We need the half of a ring-shaped guard that the leads pass through, round the springs and coil of a bowl feeder drive; 600 a year.

Datum: the drive's axis and the flat rim it stands on.

- Base: a spigot of 187.4 mm, 2.5 mm high, centres it. The spigot is missing from 39° to 62°, and again every 90°. M5 threads at 6° and 96°, 15 mm up, take this half.
- Other half: meets this one at 144° and 324°, and should differ only in having no lead hole.
- Springs inside reach 91.5 mm from the axis.
- A shaking plate, 202 mm across, hangs 79.5 mm above the rim. The guard must come off sideways beneath it.
- Leads: a grommet for an 11 mm hole, at 54°, 16 mm up.

It carries no load beyond knocks and a 100 Hz tremor. It is seen by the customer.

Sheet steel suits a thin curved guard at this volume: 1.21 mm DC01, laser cut, joggled, rolled and powder coated. Outside it is 190 mm across, so the bore clears the spigot by about 0.1 mm a side.

One end is plain and the other steps inward by one sheet thickness, so each half tucks under its partner and both share one outline. The stepped end lies inside the spigot's radius, so I place it at 144°, where the spigot is missing.

Each seam has two holes, 11 mm from the bottom and top edges. They are 6.4 mm, which suits the shank of an M5 clinch nut in the inner layer and passes the screw in the outer.

The height is 76 mm. Lifted 2.5 mm over the spigot, the half still has 1 mm under the plate and slides out sideways. Two 5.5 mm holes take the M5 screws and an 11 mm hole the grommet.

The model, in build123d:

```python
"""Rear cover."""

from math import acos, atan2, cos, degrees, hypot, radians, sin
from build123d import *

QUARTERS = (0, 90, 180, 270)
CLEARANCE = {4: 4.5, 5: 5.5, 6: 6.6, 8: 9}
COVER_D, COVER_H, COVER_T = 190, 76, 1.21
COVER_SCREW_ANGLE = 276
COVER_SCREW_H = 15
SEAM_ANGLE, SEAM_LAP = 324, 3.75  # a seam's screws, and the degrees by which the outer end passes them
SEAM_TAIL = 6  # the degrees by which the inner end passes them
SEAM_SCREW_EDGE = 11
SEAM_GAP = 0.05
JOGGLE_LEAD, JOGGLE_BEND, JOGGLE_R, JOGGLE_LAND = 9.5, 14, 1.2, 1.5  # it starts that many degrees before the screws
CLINCH_SHANK_D = 6.4
LEAD_ANGLE, LEAD_H = SEAM_ANGLE + 90, 16
GROMMET_HOLE_D = 11


def polar(r, angle, z=0):
    return Vector(r * cos(radians(angle)), r * sin(radians(angle)), z)


def radial(r, angle, z):
    """A plane that faces outward at that radius, with y up."""
    return Plane(polar(r, angle, z), x_dir=polar(1, angle + 90), z_dir=polar(1, angle))


SEAM_HEIGHTS = (SEAM_SCREW_EDGE, COVER_H - SEAM_SCREW_EDGE)
SEAMS = (SEAM_ANGLE, SEAM_ANGLE - 180)
COVER_R = (COVER_D - COVER_T) / 2
TAIL_R = COVER_R - COVER_T - SEAM_GAP
COVER_START = SEAM_ANGLE - SEAM_LAP
COVER_HOLES = [COVER_SCREW_ANGLE + q for q in QUARTERS[1:3]]


def cover_runs():
    """A half's middle line, anticlockwise from its outer end: (radius, angle) for a curve, (0, length) for a flat.
    Its inner end is joggled under the other half, and goes on round the same centre."""
    bend, first = JOGGLE_R + COVER_T / 2, radians(JOGGLE_BEND)
    reach = (COVER_R - bend) * cos(first) + JOGGLE_LAND * sin(first) + 2 * bend
    second = acos(reach / hypot(TAIL_R + bend, JOGGLE_LAND)) - atan2(JOGGLE_LAND, TAIL_R + bend)
    ramp = (COVER_R - bend) * sin(first) - JOGGLE_LAND * cos(first) - (TAIL_R + bend) * sin(second) - JOGGLE_LAND * cos(second)
    tail = JOGGLE_LEAD + SEAM_TAIL - degrees(first - second)
    return [(COVER_R, SEAM_LAP + 180 - JOGGLE_LEAD), (0, JOGGLE_LAND), (bend, JOGGLE_BEND), (0, ramp),
            (bend, -degrees(second)), (0, JOGGLE_LAND), (TAIL_R, tail)]


lead_hole = True

with BuildPart() as cover:
    with BuildSketch():
        with BuildLine():
            ends = []
            for side in (COVER_T / 2, -COVER_T / 2):
                at, way = polar(COVER_R + side, COVER_START), polar(1, COVER_START + 90)
                start = at
                for radius, size in cover_runs():
                    run = JernArc(at, way, radius + side * size / abs(size), size) if radius else Line(at, at + way * size)
                    at, way = run @ 1, run % 1
                ends.append((start, at))
            for outer, inner in zip(*ends):
                Line(outer, inner)
        make_face()
    extrude(amount=COVER_H)
    with Locations(*[radial(COVER_R, angle, COVER_SCREW_H) for angle in COVER_HOLES]):
        Cylinder(CLEARANCE[5] / 2, 2 * COVER_T, mode=Mode.SUBTRACT)
    if lead_hole:
        with Locations(radial(COVER_R, LEAD_ANGLE, LEAD_H)):
            Cylinder(GROMMET_HOLE_D / 2, 2 * COVER_T, mode=Mode.SUBTRACT)
    with Locations(*[radial(COVER_R, angle, z) for angle in SEAMS for z in SEAM_HEIGHTS]):
        Cylinder(CLINCH_SHANK_D / 2, 4 * COVER_T, mode=Mode.SUBTRACT)

result = cover.part
```
